- What finger and thumb hold to tune one string of a small instrument.
- It is pressed on a knurled steel shank, 3.05 mm across and 8 mm long, up to a 4.8 mm shoulder. The shoulder is the datum; the button extends away from it along the shank's axis.
- The instrument's wooden head has its side face 6.2 mm from the axis. Its back face lies 2 mm beyond the datum, so past that depth the space beside the axis is free.
- The next button's axis is 43 mm away.
- Torque up to 0.1 N m, a few turns at a time.
- Sweat and skin contact; it is in full view.
- 40,000 are needed each year.

A good grip needs a blade wider than the 6.2 mm between axis and head allows. So a 5 mm stem, 7 mm long, carries the blade 5 mm past the head's back, where it can turn freely.

The blade is 13 mm long and about 18.6 mm wide. At 0.1 N m, finger and thumb press with 0.1 / 0.0186 = 5.4 N each. Two neighbours leave 24 mm between them for the fingers. It is 5.6 mm thick in the middle and thins to about 3 mm at the edges.

At 40,000 a year zinc die casting suits this shape. The parting plane runs through the middle of the blade, and its edges have 4 degrees of draft.

The socket is drilled afterwards, 3 mm across for a press fit on the knurl. Its 8.5 mm depth leaves 0.5 mm beyond the shank, so the button seats on the shoulder. Nickel and gold plating under clear lacquer stands up to sweat.

CAD program (CadQuery, mm):

```python
"""Button. A keystone blade on a stem; it hangs from z = 0, and its parting lies in y = 0."""

import cadquery as cq

SHANK_L = 8
STEM_D, STEM_L, BUTTON_W, BUTTON_H, BUTTON_T, BUTTON_EDGE = 5, 7, 19, 13, 5.6, 2.8
SOCKET_D, SOCKET_DEPTH = 3, SHANK_L + 0.5

w, h = BUTTON_W / 2, BUTTON_H
half = [(STEM_D / 2 + 0.5, 0), (w - 1, 3), (w, 8.5), (w - 4.5, h)]
outline = [(-x, -STEM_L - z) for x, z in half] + [(x, -STEM_L - z) for x, z in half[::-1]]
blade = cq.Sketch().polygon(outline + outline[:1]).vertices("not >Y").fillet(2.5)

crown = (
    cq.Workplane("XY")
    .moveTo(-w - 0.2, BUTTON_EDGE / 2)
    .threePointArc((0, BUTTON_T / 2), (w + 0.2, BUTTON_EDGE / 2))
    .lineTo(w + 0.2, -BUTTON_EDGE / 2)
    .threePointArc((0, -BUTTON_T / 2), (-w - 0.2, -BUTTON_EDGE / 2))
    .close()
    .extrude(STEM_L + h + 1, both=True)
)
stem = cq.Workplane("XY").circle(STEM_D / 2).extrude(-(STEM_L + 1))

button = (
    cq.Workplane("XZ")
    .placeSketch(blade)
    .extrude(BUTTON_T / 2 + 0.2, taper=4)
    .mirror("XZ", union=True)
    .intersect(crown)
    .union(stem)
    .faces(">Z")
    .workplane(origin=(0, 0, 0))
    .hole(SOCKET_D, SOCKET_DEPTH)
)

result = button
```
